In a driverless tote carrier of 98 kg laden, one part forms the floor and long sides of the base and ties the running gear together. Sizes in mm from the middle of its underside, x aft, z up.

- It fits inside covers of 694 × 494, corners R57.
- Drive wheels, 150 diameter and 25 wide: axle at x 0, z 47, middle at y ±196. Wheels and drive units must come out sideways; a unit spans x −34 to 75 and reaches z 107.
- Casters swivel at (−250, ±140) and (260, ±130), sweeping a radius of 64 through the floor.
- Two pivot blocks stand at (140, ±207.5), each bearing up to 600 N. Each has a 5 mm dowel, and their common shaft must lie square to travel.
- Upright cross walls, 3 thick, end at x ±250.
- A bridge over each front caster is welded to the floor; its tabs, 3 × 20, stand at x −323.5 and −176.5, y ±118.
- Side panels hook on at z 183, y ±239.
- Sensors look down at (−163, 0) and (−303, ±196).
- M4 screws hold to the floor the covers at (±339, ±105) and (±272, ±230), motor drivers at (124, ±48) and (196, ±48), a camera shroud at (−163, ±56), the stop button's backing at (−312, ±48) and the panels' feet at (−120, ±205) and (180, ±205); M5 screws hold the battery strap at (−102, ±156).
- M4 screws hold to the walls the wheel boxes at x ±91, z 100, and the shelf's ledges at x −20 and 160, z 151. Cable ties snap in at z 148 and 167.
- Wet-scrubbed floors; 100 a year.

Floor and both sides can be one blank, so no weld runs along the loaded corner. I use 3 mm 5052-H32, laser-cut and bent on a 4 mm inside radius: it bends without cracking and welds to the cross walls. At 100 a year this needs no tooling.

The walls stand at y ±225, and their tops turn outward at z 183 to carry the panels' pins. Each wall has an opening 156 wide and 126 high that runs into the floor as far as y 181. The wheel clears it by 3 mm at each end, and the drive unit follows the wheel out.

Round wells of 136 mm leave 4 mm about the casters' sweep. The 24 mm sensor windows at (−303, ±196) break 2.9 mm into the front wells. Left plain, each would have two sharp points there, where a hand cleans the casters, so I round these points to R2. The slots for the blocks' dowels are 7.2 × 5.2, long across the vehicle. They fix the shaft fore and aft, so it lies square, and let its length scatter sideways. Slots for tabs place the cross walls and the front casters' bridges before welding.

The part in CadQuery (millimetres):

```python
"""Chassis tray. Floor and both walls in one blank; the walls' ends butt on the bulkheads, and are welded to them. Origin in the middle of its underside."""

import cadquery as cq

BOTH = (-1, 1)
LENGTH, WIDTH, CORNER_R = 700, 500, 60
FLANK = WIDTH / 2
THICK, THICK_R = 3, 4  # structural sheet and its inside bend radius
THICK_BEND = THICK + THICK_R
SEAM = 0.5
CLEAR = {3: 3.4, 4: 4.5, 5: 5.5, 6: 6.6, 8: 9}
CLINCH = {4: (5.4, 7.9, 2), 5: (6.4, 8.7, 2), 6: (8.7, 11, 4)}  # hole, body, height
COVER_T = 3
PANEL_PINS = (-60, 160)
PANEL_PIN_Y = 239
PANEL_FOOT_SCREWS = (-120, 180)
PANEL_FOOT_SCREW_Y = 205
BACKING_SCREW = (-312, 48)
RIB_SCREW_SPOTS = [(339, 105), (272, 230)]
FLOOR_Z = 28
WALL_Y, WALL_TOP = 225, 211
BULKHEAD_X = 250
TAB_W = 20
TAB_PLAY = 0.2
BULKHEAD_TAB_Y = 30
WELL_X, WELL_Y, WELL_TOP, WELL_R = 78, 181, 154, 20  # wheels and drive units come out through these openings
BOX_SCREW = (91, 128)
FRONT_CASTER, REAR_CASTER, CASTER_WELL_D = (-250, 140), (260, 130), 136
BRIDGE_W = 64
BRIDGE_X = 72
BRIDGE_TAB_Y = (BRIDGE_W - TAB_W) / 2
PIVOT_X = 140
BLOCK_Y = 200
BLOCK_T = 15
BLOCK_SCREW_X = 13
BLOCK_SLOT = (7.2, 5.2)
MARK = (-303, 196)
MARK_WINDOW_D = 24
MARK_POINT_R = 2  # on the points where these windows break into the front wells
LINE_X = -163
LINE_WINDOW = (20, 64)
SHROUD_FOOT_Y = 56
BATTERY_X = -102
STRAP_SCREW_Y = 156
SHELF_SCREWS = (-20, 160)
LEDGE_SCREW_Z = 179
EAR = 12
MOTOR_DRIVER, MOTOR_DRIVER_AT = (60, 90, 30), (160, 48)
TIE_HOLE = 4.8
LOOM_Z, LOOM_TIES, FEED_Z, FEED_TIES = 176, (-165, -75), 195, (-140, -30, 80, 170)  # along both walls: the signal leads, and over them the battery's


def four(x, y):
    return [(sx * x, sy * y) for sx in BOTH for sy in BOTH]


def ears(centre, size):
    """Where the two screws of a bought module stand."""
    return [(centre[0] + s * (size[0] + EAR) / 2, centre[1]) for s in BOTH]


FRONT_CASTER_SPOTS, REAR_CASTER_SPOTS = ([(x, s * y) for s in BOTH] for x, y in (FRONT_CASTER, REAR_CASTER))
BLOCK_SPOTS = [(PIVOT_X, s * (BLOCK_Y + BLOCK_T / 2)) for s in BOTH]
BLOCK_SCREW_SPOTS = [(x + s * BLOCK_SCREW_X, y) for x, y in BLOCK_SPOTS for s in BOTH]
STRAP_SCREW_SPOTS = [(BATTERY_X, s * STRAP_SCREW_Y) for s in BOTH]
SHROUD_SCREW_SPOTS = [(LINE_X, s * SHROUD_FOOT_Y) for s in BOTH]
MOTOR_DRIVER_SPOTS = [(MOTOR_DRIVER_AT[0], s * MOTOR_DRIVER_AT[1]) for s in BOTH]
FLOOR_MODULE_SPOTS = [ear for spot in MOTOR_DRIVER_SPOTS for ear in ears(spot, MOTOR_DRIVER)]
COVER_SCREW_SPOTS = [spot for screw in RIB_SCREW_SPOTS for spot in four(*screw)]
BACKING_SCREW_SPOTS = [(BACKING_SCREW[0], s * BACKING_SCREW[1]) for s in BOTH]
PANEL_TOP_SPOTS = [(x, s * PANEL_PIN_Y) for s in BOTH for x in PANEL_PINS]
PANEL_FOOT_SPOTS = [(x, s * PANEL_FOOT_SCREW_Y) for s in BOTH for x in PANEL_FOOT_SCREWS]

wall_end, ledge, top = BULKHEAD_X - THICK, FLANK - COVER_T - SEAM, WALL_TOP - FLOOR_Z
neck = WALL_Y - THICK_BEND - THICK

# floor, narrowed between the bulkheads
tray = (
    cq.Workplane("XY")
    .rect(LENGTH - 2 * (COVER_T + SEAM), 2 * ledge)
    .extrude(THICK)
    .edges("|Z")
    .fillet(CORNER_R - COVER_T - SEAM)
    .pushPoints([(0, s * (neck + FLANK) / 2) for s in BOTH])
    .rect(2 * BULKHEAD_X, FLANK - neck)
    .cutBlind(THICK)
)

# bent section: floor, walls and top flanges
outside = [(-ledge, top - THICK), (-WALL_Y, top - THICK), (-WALL_Y, 0), (WALL_Y, 0), (WALL_Y, top - THICK), (ledge, top - THICK)]
inside = [(ledge, top), (WALL_Y - THICK, top), (WALL_Y - THICK, THICK), (THICK - WALL_Y, THICK), (THICK - WALL_Y, top), (-ledge, top)]
walls = cq.Workplane("YZ", origin=(-wall_end, 0, 0)).polyline(outside + inside).close().extrude(2 * wall_end)
bends = [
    (WALL_Y, 0, THICK_BEND),
    (WALL_Y - THICK, THICK, THICK_R),
    (WALL_Y, top - THICK, THICK_R),
    (WALL_Y - THICK, top, THICK_BEND),
]
for side in BOTH:
    for y, z, radius in bends:
        walls = walls.edges(cq.selectors.NearestToPointSelector((0, side * y, z))).fillet(radius)
tray = tray.union(walls)

well = cq.Workplane("XY").box(2 * WELL_X, FLANK - WELL_Y, 2 * (WELL_TOP - FLOOR_Z)).edges("|Y").fillet(WELL_R)
for side in BOTH:
    tray = tray.cut(well.translate((0, side * (WELL_Y + FLANK) / 2, 0)))

# the walls' top flanges stop short of the bulkheads
flange_end = BULKHEAD_X - 2 * THICK_BEND
tray = tray.cut(
    cq.Workplane("XY", origin=(0, 0, top - THICK_BEND - THICK))
    .pushPoints(four((flange_end + wall_end) / 2, (neck + FLANK) / 2))
    .rect(wall_end - flange_end, FLANK - neck)
    .extrude(THICK_BEND + THICK)
)

tab_spots = four(BULKHEAD_X - THICK / 2, BULKHEAD_TAB_Y) + [
    (FRONT_CASTER[0] + x, y) for x, y in four(BRIDGE_X + THICK / 2, FRONT_CASTER[1] - BRIDGE_TAB_Y)
]
tray = (
    tray.pushPoints(tab_spots)
    .rect(THICK + 2 * TAB_PLAY, TAB_W + 2 * TAB_PLAY)
    .cutBlind(THICK)
    .pushPoints(BLOCK_SPOTS)  # the blocks' dowels set the axle square
    .slot2D(*BLOCK_SLOT, 90)
    .cutBlind(THICK)
    .pushPoints(FRONT_CASTER_SPOTS + REAR_CASTER_SPOTS)
    .circle(CASTER_WELL_D / 2)
    .cutBlind(THICK)
)
for s in BOTH:
    # x towards the caster keeps the window's seam off its points
    towards_caster = (FRONT_CASTER[0] - MARK[0], s * (FRONT_CASTER[1] - MARK[1]), 0)
    mark_plane = cq.Plane(origin=(MARK[0], s * MARK[1], 0), xDir=towards_caster, normal=(0, 0, 1))
    tray = tray.cut(cq.Workplane(mark_plane).circle(MARK_WINDOW_D / 2).extrude(THICK))
tray = tray.cut(
    cq.Workplane("XY").center(LINE_X, 0).rect(*LINE_WINDOW).extrude(THICK).edges("|Z").fillet(THICK)
)

# a hand cleans the casters here
mark_centres = [cq.Vector(MARK[0], s * MARK[1], THICK / 2) for s in BOTH]
tray = (
    tray.edges("|Z")
    .filter(lambda e: any((e.Center() - c).Length < MARK_WINDOW_D for c in mark_centres))
    .fillet(MARK_POINT_R)
)

# holes in the floor
for spots, d in [
    (COVER_SCREW_SPOTS, CLEAR[4]),
    (BLOCK_SCREW_SPOTS, CLEAR[6]),
    (STRAP_SCREW_SPOTS, CLINCH[5][0]),
    (FLOOR_MODULE_SPOTS + SHROUD_SCREW_SPOTS + BACKING_SCREW_SPOTS + PANEL_FOOT_SPOTS, CLINCH[4][0]),
]:
    tray = tray.cut(cq.Workplane("XY").pushPoints(spots).circle(d / 2).extrude(THICK))

# holes in the top flanges
tray = tray.cut(
    cq.Workplane("XY", origin=(0, 0, top - THICK)).pushPoints(PANEL_TOP_SPOTS).circle(CLINCH[4][0] / 2).extrude(THICK)
)

# holes through both walls
for spots, d in [
    ([(x, LEDGE_SCREW_Z - FLOOR_Z) for x in SHELF_SCREWS] + [(s * BOX_SCREW[0], BOX_SCREW[1] - FLOOR_Z) for s in BOTH], CLINCH[4][0]),
    ([(x, LOOM_Z - FLOOR_Z) for x in LOOM_TIES] + [(x, FEED_Z - FLOOR_Z) for x in FEED_TIES], TIE_HOLE),
]:
    tray = tray.cut(cq.Workplane("XZ").pushPoints(spots).circle(d / 2).extrude(FLANK, both=True))

result = tray
```
